Please close the rear end of the three large servo motors on a palletizing robot. The end face is an octagon, 178 mm across flats, with a round opening of 132 mm; the position sensor is behind it, 24 mm down. An O-ring lies in a groove in the face, from 137 to 145 mm diameter, and has to be pressed flat all round. The face has four M5 threads, 81 mm from the centre, each in line with the middle of a slanting flat.

The motors stick out from the robot, get hosed, and are brushed by cables and sleeves, so nothing should stand proud. The sensor is seldom serviced. 4,500 a year.

The O-ring pushes back between the screws, so the cover has to be stiff enough to keep it squeezed with only four of them. A flat plate of 5052 aluminium, 4.76 mm thick, does that without ribs or a mould, and it is simply laser cut.

Its outline repeats the motor's octagon, 178 mm across flats, with corners rounded to 20 mm. The four M5 screws are countersunk, so nothing catches. The countersinks are 2.85 mm deep and leave 1.9 mm of plate under them. They lie outside the O-ring, so water that gets past a screw is still outside the seal.

The holes are drilled and countersunk in a jig. The plate is then tumbled to take off the sharp edges, and painted.

The model, in FreeCAD:

```python
"""Motor cover."""

import FreeCAD as App
import Part
from FreeCAD import Vector
from math import cos, pi, radians, sin

CLEARANCE = {3: 3.4, 4: 4.5, 5: 5.5, 6: 6.6, 8: 9, 10: 11, 12: 13.5, 16: 17.5, 24: 28}
COUNTERSINK = 11.2  # ISO 10642 M5
MOTOR_SIDE = 178
MOTOR_LID = 4.76


def around(r, angles, z=0):
    return [Vector(r * cos(radians(a)), r * sin(radians(a)), z) for a in angles]


def evenly(count, first=0):
    return [first + 360 * k / count for k in range(count)]


def lid_screws(side, z=0):
    return around(side / 2 - 8, evenly(4, 45), z)


def motor_octagon(side):
    return around(side / 2 / cos(pi / 8), evenly(8, 22.5))


corners = motor_octagon(MOTOR_SIDE)
outline = Part.Face(Part.makePolygon(corners + corners[:1]))
lid = outline.extrude(Vector(0, 0, MOTOR_LID))
upright = [e for e in lid.Edges if abs(e.CenterOfMass.z - MOTOR_LID / 2) < 0.01]
lid = lid.makeFillet(20, upright)

down = Vector(0, 0, -1)
for p in lid_screws(MOTOR_SIDE, MOTOR_LID):
    lid = lid.cut(Part.makeCylinder(CLEARANCE[5] / 2, MOTOR_LID, p, down))
    # 90 degree countersink: as deep as its radius
    lid = lid.cut(Part.makeCone(COUNTERSINK / 2, 0, COUNTERSINK / 2, p, down))

result = lid
Part.show(result)
```
